Two glowing eyes have to show in the dark visor of a toy figure. This part carries the light from the lamps behind to the visor's front.
- Datum: middle of the visor's front, which leans back 11 degrees; depths run from there, square to it. Heights are upright, and the window and wells below run level from front to back.
- Visor: dark polycarbonate, 1.8 mm thick, front radius 400 mm. The eyes end flush with its front, with no gap round them.
- Eye centres: 17.8 mm left and right, 3.4 mm above the datum. Each is up to 20 mm high and reads as a ring, split left and right, round a pupil.
- Behind the visor the part stands in a round-ended window, 58.4 x 22.8 mm, centred on the eyes.
- Light comes from two round wells, 19.4 mm inside, covered by film at a depth of 4.3 mm. Don't touch the film.
- Both eyes must stay in line with each other.
- Needed: 60,000 a year.

Both eyes sit on one plate, so their spacing is fixed in the mould and there is one piece to handle. Translucent polycarbonate is the choice because the visor is polycarbonate too: moulded over this part, it fuses with it and closes the gap.

The plate is a round-ended slot, 57.6 x 22 mm, 0.4 mm clear of its window. Its front follows the visor's curved back. Its rear is flat at a depth of 4 mm, 0.3 mm short of the film. That makes it about 2.2 mm thick in the middle and 1.2 mm at the ends.

Each eye is two arcs of radius 7.8 mm over 138 degrees and a dot, standing as ribs through the visor. They are about 1.5 mm and 3.7 mm wide and taper by 0.6 degrees to leave the mould. The injection mould parts on the flat back and has to open along the ribs. These run level, 11 degrees off square to the back, so a mould that opened square to it would catch on them.

The model, in FreeCAD:

```python
"""Eye lens.

The origin lies on the floor under the middle of the figure, with z up and the front toward -y.
The brief's datum, the middle of the visor's front, is at (0, -38.5, 122.4).
"""

import math
import FreeCAD as App
import Part
from FreeCAD import Vector

X = Vector(1, 0, 0)
Z = Vector(0, 0, 1)

DRAFT = 0.6  # degrees, on the ribs
FACE_Y = -36.8
FACE_Z = 122.4
FACE_TILT = 11
FACE = App.Placement(Vector(0, FACE_Y, FACE_Z), App.Rotation(X, 90 - FACE_TILT))
VISOR_R = 400
VISOR_CROWN = 1.7
VISOR_T = 1.8
VISOR_CENTRE = FACE.multVec(Vector(0, 0, VISOR_CROWN - VISOR_R))
EYE_PITCH, EYE_Z, EYE_R, EYE_LINE, EYE_SWEEP, EYE_DOT = 35.6, 125.8, 7.8, 1.5, 138, 3.7
EYES = [(-EYE_PITCH / 2, EYE_Z), (EYE_PITCH / 2, EYE_Z)]
EYE_WELL = 22
LENS_BACK = 2.3


def at_y(x, y, z):
    """The frame across the figure at y: profiles in it are in x and z, and extrude toward the front."""
    return App.Placement(Vector(x, y, z), App.Rotation(X, 90))


def visor_ball(depth):
    """The sphere that lies that far behind the visor's front."""
    return Part.makeSphere(VISOR_R - depth, VISOR_CENTRE)


def section(*points):
    """A face in the xz plane through these (x, z) points."""
    corners = [Vector(x, 0, z) for x, z in points]
    return Part.Face(Part.makePolygon(corners + corners[:1]))


def eye_marks():
    """Both eyes, as ribs that run forward through the visor: an arc above, an arc below and a dot."""
    height = 10
    inset = height * math.tan(math.radians(DRAFT))
    base = (EYE_LINE + 0.1) / 2
    tip = base - inset
    origin = Vector(0, 0, 0)
    end = Vector(EYE_R, 0, 0)

    # a drafted arc with round ends, which starts on +x
    band = section(
        (EYE_R - base, 0), (EYE_R - tip, height), (EYE_R + tip, height), (EYE_R + base, 0)
    ).revolve(origin, Z, EYE_SWEEP)
    first_end = section(
        (EYE_R - base, 0), (EYE_R - tip, height), (EYE_R, height), (EYE_R, 0)
    ).revolve(end, Z, 180)
    last_end = first_end.rotated(end, Z, 180).rotated(origin, Z, EYE_SWEEP)
    rib = band.multiFuse([first_end, last_end]).removeSplitter()

    eye = [rib.rotated(origin, Z, middle - EYE_SWEEP / 2) for middle in (90, 270)]
    dot_r = EYE_DOT / 2 + 0.05
    eye.append(Part.makeCone(dot_r, dot_r - inset, height))
    return [s.transformed(at_y(x, -32, z).toMatrix()) for x, z in EYES for s in eye]


ball = visor_ball(0)
marks = [mark.common(ball) for mark in eye_marks()]

half = EYE_PITCH / 2
r = EYE_WELL / 2
slot = Part.Wire([
    Part.LineSegment(Vector(-half, -r, 0), Vector(half, -r, 0)).toShape(),
    Part.Arc(Vector(half, -r, 0), Vector(half + r, 0, 0), Vector(half, r, 0)).toShape(),
    Part.LineSegment(Vector(half, r, 0), Vector(-half, r, 0)).toShape(),
    Part.Arc(Vector(-half, r, 0), Vector(-half - r, 0, 0), Vector(-half, -r, 0)).toShape(),
])
lens = Part.Face(slot).extrude(Vector(0, 0, 30))
lens = lens.transformed(at_y(0, -20, EYE_Z).toMatrix())
lens = lens.common(visor_ball(VISOR_T))
lens = lens.multiFuse(marks).removeSplitter()

behind = Part.makeBox(100, 100, 40, Vector(-50, -50, -LENS_BACK - 40))
lens = lens.cut(behind.transformed(FACE.toMatrix()))

result = lens
Part.show(result)
```
